- Holds a motor speed controller in an opening in a drone pod's curved left side, so that its fins lie in the airstream.
- Datum: centre of the controller's flange face; depth counts into the pod.
- Controller: flange 38 × 74 × 1.5 mm, outside the datum face; case 26 × 50 × 11 mm, inward; two screws (2.2 × 6.5 mm tapping) at ±16 mm across the flange.
- Leads leave both ends of the case and need about 10 mm to bend.
- Shell: 1.15 mm thick, outer face 3 mm outside the datum at the centre. Its opening is 39.4 × 76 mm. There the pod is 96 mm wide and 97 mm high, a superellipse of exponent 2.2, and each side runs inward by 6.5° toward the tail.
- The controller must come out from outside with its leads on.
- The flange may run 60 K above air of 40 °C in a long climb.
- Quantity: 120 a year.

A flat flange has to sit in a curved, thin shell. The frame takes up the difference: its outer face follows the shell's inside for bonding, and its seat is flat. Sintering in PA12 gives that curved face directly, and the nylon stands a flange at 100 °C, where ASA would soften.

- The outline is 44.6 × 84 mm, which leaves a bonding rim about 2.6 mm wide on the long sides and 4 mm at the ends.
- The seat, 38 × 74 mm, stands in the shell's opening and supports the flange all round.
- Its window is 26.6 × 70 mm. It fits the case closely in width and leaves 10 mm at each end for the leads, so the controller lifts out with them attached.
- The body is 4.5 mm deep. Strips at the screws bring it to 5.5 mm, because the screws reach 5 mm past the flange.

The part in FreeCAD (millimetres):

```python
"""Cruise frame, drawn in its place on the drone: x forward, y to the left, z up.

The brief's datum, the centre of the flange face, is the origin of CRUISE_ESC.
"""

import math
import FreeCAD as App
import Part
from FreeCAD import Vector

LEFT, RIGHT = 1, -1
SIDES = (LEFT, RIGHT)
BOND = 0.1  # glue line
ESC_FLANGE = (38, 74, 1.5)
ESC_FRAME, ESC_WINDOW, ESC_SCREW_X = (44.6, 84, 5.5), (26.6, 70), 16  # the window leaves 10 mm for the leads at each end of the case
NOSE_X = 426
POD_TIP = -692
THRUST_Z = 194
POD_ROWS = [(NOSE_X, 0, 163, 0), (414, 24, 163, 23), (390, 41, 165, 40), (346, 58, 169, 56), (288, 70, 174, 68), (220, 78, 179, 78), (140, 82, 184, 82), (60, 81, 189, 81), (0, 79, 191, 80), (-100, 75, 192, 75),
            (-190, 70, 191, 69), (-310, 63, 187, 62), (-450, 52, 184, 52), (-530, 43, 184, 44), (-590, 34, 188, 35), (-640, 28, 193, 28), (POD_TIP, 25, THRUST_Z, 25)]
POD_FULL = 2.2
POD_WALL = 1.15
POD_SEAT = POD_WALL + BOND
CRUISE_ESC_X = -490
CRUISE_ESC_Z = 185
CRUISE_ESC_SINK = 3
UPSIDE_DOWN = App.Placement(Vector(0, 0, 0), App.Rotation(Vector(1, 0, 0), 180))


def rod(at, d, z0, z1):
    """A cylinder along the z axis of a place."""
    return Part.makeCylinder(d / 2, z1 - z0, Vector(0, 0, z0)).transformed(at.toMatrix())


def slab(at, length, width, radius, z0, z1):
    """A rectangle with round corners, drawn along the z axis of a place."""
    box = Part.makeBox(length, width, z1 - z0, Vector(-length / 2, -width / 2, z0))
    corners = [e for e in box.Edges if e.BoundBox.ZLength > (z1 - z0) / 2]
    return box.makeFillet(radius, corners).transformed(at.toMatrix())


def blend(rows, u):
    """The row at u, on curves that pass through the given rows and never overshoot them."""
    steps = [b[0] - a[0] for a, b in zip(rows, rows[1:])]
    rates = [[(q - p) / h for p, q in zip(a[1:], b[1:])] for a, b, h in zip(rows, rows[1:], steps)]
    slopes = [rates[0], *([2 * p * q / (p + q) if p * q > 0 else 0 for p, q in zip(a, b)] for a, b in zip(rates, rates[1:])), rates[-1]]
    k = sum(r[0] < u for r in rows[1:-1])
    h, t = steps[k], (u - rows[k][0]) / steps[k]
    return [(1 + 2 * t) * (1 - t) ** 2 * a + t * (1 - t) ** 2 * h * p + t * t * (3 - 2 * t) * b + t * t * (t - 1) * h * q for a, b, p, q in zip(rows[k][1:], rows[k + 1][1:], slopes[k], slopes[k + 1])]


def spread(a, b, count):
    return [a + (b - a) * k / (count - 1) for k in range(count)]


def oval(angle, full):
    """A point of the unit superellipse, at an angle from its top."""
    s, c = math.sin(math.radians(angle)), math.cos(math.radians(angle))
    r = (abs(s) ** full + abs(c) ** full) ** (-1 / full)
    return r * s, r * c


def inside(surface, x, angle, inset):
    """The point of a section across x that lies inset under a surface, and the outward normal there."""
    normal = (surface(x, angle + 0.1) - surface(x, angle - 0.1)).cross(surface(x - 0.02, angle) - surface(x + 0.02, angle))
    normal.normalize()
    flat = Vector(0, normal.y, normal.z)
    return surface(x, angle) - flat * (inset / flat.Length**2), normal


def spline(points, first, last):
    """A cubic spline through points at parameters 0, 1, 2..., with the given derivatives at its ends."""
    n = len(points) - 1
    factors, slopes = [0.0], [first]
    for k in range(1, n):
        factors.append(1 / (4 - factors[-1]))
        slopes.append(((points[k + 1] - points[k - 1]) * 3 - slopes[-1]) * factors[-1])
    slopes.append(last)
    for k in range(n - 1, 0, -1):
        slopes[k] = slopes[k] - slopes[k + 1] * factors[k]
    after = [p + m * (1 / 3) for p, m in zip(points, slopes)]
    before = [p - m * (1 / 3) for p, m in zip(points, slopes)]
    poles = [points[0], after[0], *(after[k] * 2 - before[k + 1] for k in range(1, n)), before[n], points[n]]
    curve = Part.BSplineCurve()
    curve.buildFromPolesMultsKnots(poles, [4] + [1] * (n - 1) + [4], [float(k) for k in range(n + 1)], False, 3)
    return curve.toShape()


def flank(surface, x, inset=0.0, start=0):
    """Half a section across x: the left one from crown to keel, or, from 180, the right one back up."""
    at = lambda angle: inside(surface, x, angle, inset)[0]
    ways = [(at(a + 0.05) - at(a - 0.05)) * 150 for a in (start, start + 180)]
    return spline([at(a) for a in spread(start, start + 180, 13)], *ways)


def hull(surface, stations, inset=0.0):
    return Part.makeLoft([Part.Wire([flank(surface, x, inset, start) for start in (0, 180)]) for x in stations], True)


POD_BY_ROOT = [(math.sqrt(NOSE_X - x), *rest) for x, *rest in POD_ROWS]  # even in the root of the distance, for a round nose


def pod_row(x):
    return blend(POD_BY_ROOT, math.sqrt(NOSE_X - x))


def pod_surface(x, angle):
    half, middle, high = pod_row(x)
    y, z = oval(angle, POD_FULL)
    return Vector(x, half * y, middle + high * z)


def pod_stations(x0, x1):
    a, b = math.sqrt(NOSE_X - x0), math.sqrt(NOSE_X - x1)
    return [NOSE_X - u * u for u in spread(a, b, max(3, round((a - b) / 0.7) + 1))]


def pod_body(x0, x1, inset=0.0):
    return hull(pod_surface, pod_stations(x0, x1), inset)


def pod_angle(x, z):
    """The angle from the crown at which the left side is at height z."""
    low, high = 0, 180
    while high - low > 1e-4:
        low, high = ((low + high) / 2, high) if pod_surface(x, (low + high) / 2).z > z else (low, (low + high) / 2)
    return low


def on_pod(x, angle, lift=0.0, along=Vector(1, 0, 0)):
    """A place on the pod's outer face, with z outward and x toward along."""
    point, normal = inside(pod_surface, x, angle, 0)
    x_dir = along - normal * normal.dot(along)
    return App.Placement(point + normal * lift, App.Rotation(x_dir, normal.cross(x_dir), normal, "ZXY"))


CRUISE_ESC = on_pod(CRUISE_ESC_X, pod_angle(CRUISE_ESC_X, CRUISE_ESC_Z), -CRUISE_ESC_SINK, Vector(0, 0, 1)) * UPSIDE_DOWN  # x up, y aft, z into the pod

deep = ESC_FRAME[2] - 1
frame = pod_body(CRUISE_ESC_X - 50, CRUISE_ESC_X + 50, POD_SEAT + BOND / 2).common(slab(CRUISE_ESC, *ESC_FRAME[:2], 3, -10, deep))
frame = frame.cut(slab(CRUISE_ESC, ESC_FLANGE[0] + 0.8, ESC_FLANGE[1] + 0.8, 3.4, -10, 0))
frame = frame.fuse(slab(CRUISE_ESC, *ESC_FLANGE[:2], 3, 0, deep)).removeSplitter()
frame = frame.fuse(slab(CRUISE_ESC, ESC_FRAME[0] - 4, 8, 2, deep - 1, deep + 1)).removeSplitter()
frame = frame.cut(slab(CRUISE_ESC, *ESC_WINDOW, 2, -1, 10))
for i in SIDES:
    frame = frame.cut(rod(CRUISE_ESC * App.Placement(Vector(i * ESC_SCREW_X, 0, 0), App.Rotation()), 1.7, -1, 10))

result = frame.removeSplitter()
Part.show(result)
```
